An end switch must sit on a round tower and be movable round it. Heights run from the tower's flange; radii from its axis.

- Tower: 12 mm radius, 12.2 at the foot, rim at 17.5. A cap starts at 21.0 with the same radius, steps out to 12.5 at 23.5 and ends at 26.5.
- A loose nut block, 7 mm wide and from 7.5 to 10.7 mm radius, lies inside tower and cap. An M3 × 8 screw with washer, at 19.25, pulls it outward through the gap.
- Switch: 2.8 × 4 × 22 mm, upright, on the right-hand side seen from outside. Its lead leaves at right angles.
- A metal jaw clamps it: 7.1 wide, 6.8 high, 3.4 deep, with a 1.1 mm hook reaching 5.65 sideways from the middle. An M3 × 5 screw at 5.3 draws it outward.
- The switch should stand as near the tower as it can; a magnet turns inside.
- Stay within 22 mm radius. 5 to 60 °C. 1,500 a year.

Slot, pocket, saddle and screw seats face several ways, which would take many milling set-ups. Injection moulding in PBT-GF30 makes them together, with a slide for the side slot. The resin also leaves the magnet's field alone.

The block is 11.5 mm wide and 25.4 high, and its back stands 12.6 mm from the axis, just clear of the cap. A saddle 6 mm wide and 8 high reaches in to 12 mm, so the block bears on tower and cap together. Two ears run into the gap and keep the nut block from turning.

The switch slot is 3 × 22.6 mm and 2 deep, with its back wall 13.5 mm out from the axis. The switch goes in on edge. Behind the slot, a pocket and window let the jaw's hook reach it.

The clamp screw's head sinks into a 6 mm counterbore. The front is stepped back at the lower screw and bevelled at the sides, and a hollow between the screws thins the section.

The model, in build123d:

```python
"""Switch block right.

It looks to +x from the tower's axis. z = 0 is its underside, 0.3 mm above the tower's flange;
TOWER_H and BLOCK_AT count from 5 mm below the flange.
"""

import math
from build123d import *

M3_CLEAR = 3.4
EDGE = 0.3
LEAD_IN = 0.5
DRAFT = 1
BASE_H = 5
TOWER_D = 24
TOWER_H = 22.5
TOWER_GAP = 3.5
BLOCK_AT, BLOCK_H, BLOCK_W, BLOCK_STEP_H = BASE_H + 0.3, 25.4, 11.5, 9.3
BLOCK_BACK, BLOCK_LOW_FACE, BLOCK_FACE = 12.6, 17.8, 19.6
BEVEL_AT, BEVEL_ANGLE = 17.4, 30
CLAMP_SCREW_AT, SWITCH_SCREW_AT = TOWER_H + TOWER_GAP / 2 - BLOCK_AT, 5
BLOCK_CBORE_D, BLOCK_CBORE_FLOOR = 6, 14.6
SLOT_BACK, SLOT_W, SLOT_END, SLOT_DEPTH = 13.5, 3, 1.4, 2  # for a D-M9 auto switch, 2.8 x 4 x 22, on edge
JAW_FACE = 16.2
JAW_H = 6.8
JAW_PLAY = 0.2
HOLLOW_AT, HOLLOW_W, HOLLOW_H, SADDLE_W, SADDLE_H = 12, 5.4, 4.4, 6, 8
CLAMP_W = 7
EAR_W, EAR_H, EAR_L, EAR_PLAY = 1.7, 3, 4, 0.2
ON_FLOOR = (Align.CENTER, Align.CENTER, Align.MIN)
HANGING = (Align.CENTER, Align.CENTER, Align.MAX)


def polar(r, angle):
    return r * math.cos(math.radians(angle)), r * math.sin(math.radians(angle))


def lean(height, draft=DRAFT):
    """How far a drafted wall leans over its height."""
    return height * math.tan(math.radians(draft))


def side(azimuth, distance):
    """The upright plane that looks toward azimuth; its second axis is z."""
    out = Vector(*polar(1, azimuth))
    return Plane(origin=out * distance, x_dir=Vector(0, 0, 1).cross(out), z_dir=out)


SLOT_FLOOR = BLOCK_W / 2 - SLOT_DEPTH


def switch_slot(out=0):
    """The switch's slot in the block's +y side; out runs it on past the side."""
    with BuildPart() as slot:
        with BuildSketch(side(90, BLOCK_W / 2)) as opening:
            with Locations((-SLOT_BACK, SLOT_END)):
                RectangleRounded(SLOT_W, BLOCK_H - 2 * SLOT_END, 0.6, align=(Align.MAX, Align.MIN))
        extrude(opening.sketch, -SLOT_DEPTH, taper=0.6)
        if out:
            extrude(opening.sketch, out, taper=-0.6)
    return slot.part


def jaw_pocket():
    """The jaw's room in the block's back, and the window through which its hook reaches the slot."""
    back, height = side(0, BLOCK_BACK), JAW_H + 2 * JAW_PLAY
    with BuildPart() as pocket:
        for width, depth in ((2 * SLOT_FLOOR + EDGE, JAW_FACE - BLOCK_BACK), (SLOT_FLOOR + BLOCK_W / 2 + EDGE, SLOT_BACK + 1 - BLOCK_BACK)):
            with BuildSketch(back):
                with Locations((-SLOT_FLOOR, SWITCH_SCREW_AT)):
                    Rectangle(width, height, align=(Align.MIN, Align.CENTER))
            extrude(amount=depth, taper=0.6)
    return pocket.part


slot, pocket, bore = switch_slot(), jaw_pocket(), BLOCK_FACE - BLOCK_CBORE_FLOOR
with BuildPart() as block:
    with BuildSketch(side(0, BLOCK_BACK)):
        Rectangle(BLOCK_W, BLOCK_H, align=(Align.CENTER, Align.MIN))
    extrude(amount=BLOCK_FACE - BLOCK_BACK, taper=DRAFT)
    Cylinder(BLOCK_FACE, BLOCK_H, align=ON_FLOOR, mode=Mode.INTERSECT)
    for way in (1, -1):
        outward = (*polar(1, way * (90 - BEVEL_ANGLE)), 0)
        split(bisect_by=Plane((BEVEL_AT, way * BLOCK_W / 2, 0), z_dir=outward), keep=Keep.BOTTOM)
    with Locations((BLOCK_LOW_FACE, 0, 0)):
        Box(BLOCK_W, 2 * BLOCK_W, BLOCK_STEP_H, align=(Align.MIN, Align.CENTER, Align.MIN), mode=Mode.SUBTRACT)
    with BuildSketch(Plane.XY.offset(CLAMP_SCREW_AT)):  # the saddle that bears on tower and cap
        Rectangle(BLOCK_BACK, SADDLE_W, align=(Align.MIN, Align.CENTER))
        Circle(TOWER_D / 2, mode=Mode.SUBTRACT)
    extrude(amount=SADDLE_H / 2, both=True)
    with BuildSketch(side(180, -BLOCK_BACK)):  # two ears run under the cap and take the clamp block between them
        with Locations((0, CLAMP_SCREW_AT)), GridLocations(CLAMP_W + 2 * EAR_PLAY + EAR_W, 0, 2, 1):
            Rectangle(EAR_W, EAR_H)
    extrude(amount=EAR_L, taper=0.6)
    chamfer(block.edges().group_by(Axis.X)[0], EDGE)
    with BuildSketch(side(0, BLOCK_BACK)):
        with Locations((0, HOLLOW_AT)):
            RectangleRounded(HOLLOW_W, HOLLOW_H, 0.6)
    extrude(amount=BLOCK_LOW_FACE - BLOCK_BACK, taper=DRAFT, mode=Mode.SUBTRACT)
    add([slot, pocket], mode=Mode.SUBTRACT)
    with Locations(side(0, BLOCK_FACE)):
        with Locations((0, CLAMP_SCREW_AT)):
            Cone(BLOCK_CBORE_D / 2, BLOCK_CBORE_D / 2 + lean(bore), bore, align=HANGING, mode=Mode.SUBTRACT)
            Cone(BLOCK_CBORE_D / 2, BLOCK_CBORE_D / 2 + LEAD_IN, 1, align=HANGING, mode=Mode.SUBTRACT)
        with Locations((0, CLAMP_SCREW_AT), (0, SWITCH_SCREW_AT)):
            Hole(M3_CLEAR / 2)

result = block.part
```
